Wires run inside the moving column of a laser marker's lift, and they must not rub on the fixed column around it. Design the cover for the moving column's open rear. The column is a channel 56 wide and 168 high, between the head's saddle above and the drive block below. Seen from the front, its left wall has a rear face 12 wide (only the inner 5.5 below a height of 45.5) and its right wall one 8.5 wide. The fixed column's rear plate stands only 3 mm behind those faces, and nothing on the cover may touch it over 120 mm of travel. The cover carries no load. Service staff take it off to unplug the head, the motors and the sensor. Output is 2,000 machines a year, with one cover each.

With 3 mm between the column's walls and the fixed plate, the cover and its screws have to share that space. The cover is 2.5 mm sheet, which leaves 0.5 of running clearance. An M3 button head is 1.65 high and would strike the plate if it stood on the surface, so the four heads lie in counterbores 6 across and 1.6 deep.

That leaves 0.9 mm of metal under each head, enough for a cover that holds only itself.

The outline is as wide as the column but a little lower, 56 x 167.4, cut by laser from 5052-H32. The counterbores are then milled. The saddle and the drive block both reach across the cover's ends and stand just 168 apart, so a cover of the column's full height wouldn't go in if it were cut 0.1 too long. This one stands 0.3 short of the column at each end. The screws sit 22 to either side of the middle, over both walls, at heights of 52 and 147.5 from the column's lower end.

The part in CadQuery (millimetres):

```python
"""Inner back."""

import cadquery as cq

INNER_W, INNER_D, INNER_H = 56, 25, 168
INNER_BACK_T = 2.5
INNER_BACK_PLAY = 0.3  # at each end, to the drive block and the saddle
INNER_SCREW_X, INNER_SCREW_Z, INNER_SCREW_SUNK = 22, (52, 147.5), 1.6  # their domes pass into the outer column
CLEARANCE = {2: 2.2, 2.5: 2.9, 3: 3.4, 4: 4.5, 5: 5.5}
COUNTERBORE = {2.5: 5, 3: 6, 4: 7.5, 5: 9.5}
SIDES = (-1, 1)

result = (
    cq.Workplane("XY", origin=(0, INNER_D / 2 - INNER_BACK_T, INNER_BACK_PLAY))
    .box(INNER_W, INNER_BACK_T, INNER_H - 2 * INNER_BACK_PLAY, centered=(True, False, False))
    .faces(">Y")
    .workplane(origin=(0, 0, 0))
    .pushPoints([(side * INNER_SCREW_X, z) for side in SIDES for z in INNER_SCREW_Z])
    .cboreHole(CLEARANCE[3], COUNTERBORE[3], INNER_SCREW_SUNK)
)
```
